Design the small gear that takes drive from a servo's first wheel to its second. Datum: the first wheel's top face, z up; mm.
- It carries the first wheel, of brass: bore 2.8, thickness 0.9, below the datum.
- It turns on a fixed, hardened 1.5 pin at 2,750 rpm, greased.
- It drives a brass wheel of 50 teeth, module 0.3, 20°, shifted inward by 0.3 module, at 9.32 centres. That wheel's teeth span z 0.6 to 1.5, and both gears float by up to 0.2.
- A bush face lies below at z -1.0, and the next gear on the pin above at z 1.95. Leave 0.05 to each.
- The stage ratio should be a little over 4.
- At stall it passes 37 mN m, with 21 N on its teeth.
- 200,000 a year.

Twelve teeth against 50 give 4.17 to 1. So few teeth work hard and often, so the pinion is turned and hobbed in 16MnCr5, then case-hardened.

The teeth are shifted outward by 0.3 module, which thickens their feet and matches the wheel. They are thinned by 0.04 for backlash. The root circle is then 3.03, leaving 0.75 of steel round a 1.52 bore, which runs on the pin with 0.02 play.

The teeth are 1.9 long. That covers the wheel through all its float and ends 0.05 below the next gear.

Below them a knurled spigot, 2.84 across, presses into the first wheel with 0.04 interference. It is smaller than the root circle, so the tooth ends form the shoulder. Its length of 0.95 passes the wheel by 0.05, so hardened steel, and not the brass wheel, runs on the bush.

The part in build123d (millimetres):

```python
"""Pinion 1."""

from math import acos, cos, pi, radians, sin, tan
from typing import NamedTuple
from build123d import *

class Teeth(NamedTuple):
    """Involute spur teeth."""

    module: float
    count: int
    shift: float = 0
    backlash: float = 0
    pressure_angle: float = 20

    @property
    def pitch_d(self):
        return self.module * self.count

    @property
    def tip_d(self):
        return self.module * (self.count + 2 + 2 * self.shift)

    @property
    def root_d(self):
        return self.module * (self.count - 2.5 + 2 * self.shift)


BACKLASH = 0.04
PINION_TEETH = Teeth(0.3, 12, 0.3, BACKLASH)
END_PLAY = 0.05
PRESS = 0.04
RUNNING_PLAY = 0.02
BREAK = 0.1  # chamfer on small turned edges
HUB_BORE_D = 2.8  # of the first wheel
WHEEL_1_T = 0.9
PINION_1_L = 1.9
PIN_D = 1.5
PIN_BORE_D = PIN_D + RUNNING_PLAY
DOWN = (Align.CENTER, Align.CENTER, Align.MAX)


def level(z):
    return Plane.XY.offset(z)


def polar(r, angle):
    return r * cos(angle), r * sin(angle)


def edges_at(builder, z):
    return builder.edges().filter_by(lambda e: all(abs(e.position_at(t).Z - z) < 1e-4 for t in (0, 0.4, 1)))


def rim_at(builder, z, d):
    return edges_at(builder, z).filter_by(GeomType.CIRCLE).filter_by(lambda e: abs(2 * e.radius - d) < 0.06)


def tooth_outline(teeth, z):
    """A gear's section, with one tooth on +x."""
    alpha = radians(teeth.pressure_angle)
    base, root, tip = teeth.pitch_d / 2 * cos(alpha), teeth.root_d / 2, teeth.tip_d / 2
    thickness = teeth.module * (pi / 2 + 2 * teeth.shift * tan(alpha)) - teeth.backlash

    def half_angle(r):
        roll = acos(min(base / r, 1))
        return thickness / teeth.pitch_d + tan(alpha) - alpha - tan(roll) + roll

    foot, step = max(base, root), 2 * pi / teeth.count
    flank = (foot, (foot + tip) / 2, tip)
    with BuildSketch(level(z), mode=Mode.PRIVATE) as outline:
        with BuildLine():
            for at in (k * step for k in range(teeth.count)):
                for side in (-1, 1):
                    ThreePointArc(*[polar(r, at + side * half_angle(r)) for r in flank])
                    if foot > root:
                        Line(*[polar(r, at + side * half_angle(foot)) for r in (root, foot)])
                ThreePointArc(*[polar(tip, at + side * half_angle(tip)) for side in (-1, 0, 1)])
                ThreePointArc(*[polar(root, a) for a in (at + half_angle(foot), at + step / 2, at + step - half_angle(foot))])
        make_face()
    return outline.sketch


face = PINION_1_L
spigot_l = WHEEL_1_T + END_PLAY

with BuildPart() as pinion:
    extrude(tooth_outline(PINION_TEETH, 0), face)
    Cylinder((HUB_BORE_D + PRESS) / 2, spigot_l, align=DOWN)
    chamfer(rim_at(pinion, -spigot_l, HUB_BORE_D + PRESS), BREAK)
    Hole(PIN_BORE_D / 2)

result = pinion.part
```
